Please design the hand bar of a drone's carrying handle. One sits on each side of the craft, so we need 200 a year.

It fits between two 8 mm side plates whose inner faces are 100 mm apart. An M6 x 20 button-head screw comes through each plate on the bar's axis. That axis lies 63 mm outside the edge of the body, and a gloved hand must get in between.

At worst two people lift the craft with its batteries in, 80 kg, so one bar carries 392 N. Count on double when they jerk it. Rain and mud are normal.

A plain round bar does this. I take 18 mm 6061-T6, which fills the hand and leaves 54 mm to the body's edge for a glove.

With the jerk, 785 N in the middle of a 108 mm span bends it with 21 N m. An 18 mm section sees 37 MPa, far below yield, so the grip sets the diameter and strength doesn't.

The bar is sawn to 100 mm and tapped M6 at both ends. After the 8 mm plate, 12 mm of each screw is left; the thread is 15 mm deep and the drilling 18, so the screw clamps before it bottoms.

CAD program (CadQuery, mm):

```python
"""Handle grip."""

import cadquery as cq

PITCH = {3: 0.5, 4: 0.7, 5: 0.8, 6: 1, 8: 1.25, 10: 1.5, 12: 1.75}
CHEEK_T = 8
HANDLE_SCREW = (-10, 54)
GRIP_D = 18
GRIP_THREAD = 15
GRIP_DRILL = 18
GRIP_L = 2 * HANDLE_SCREW[1] - CHEEK_T
d = GRIP_D
length = GRIP_L
screw = 6
depth = GRIP_THREAD
drill_depth = GRIP_DRILL

result = (
    cq.Workplane("XY")
    .circle(d / 2)
    .extrude(length)
    .faces(">Z")
    .workplane()
    .cboreHole(screw - PITCH[screw], screw, depth, drill_depth)
    .faces("<Z")
    .workplane()
    .cboreHole(screw - PITCH[screw], screw, depth, drill_depth)
)
```
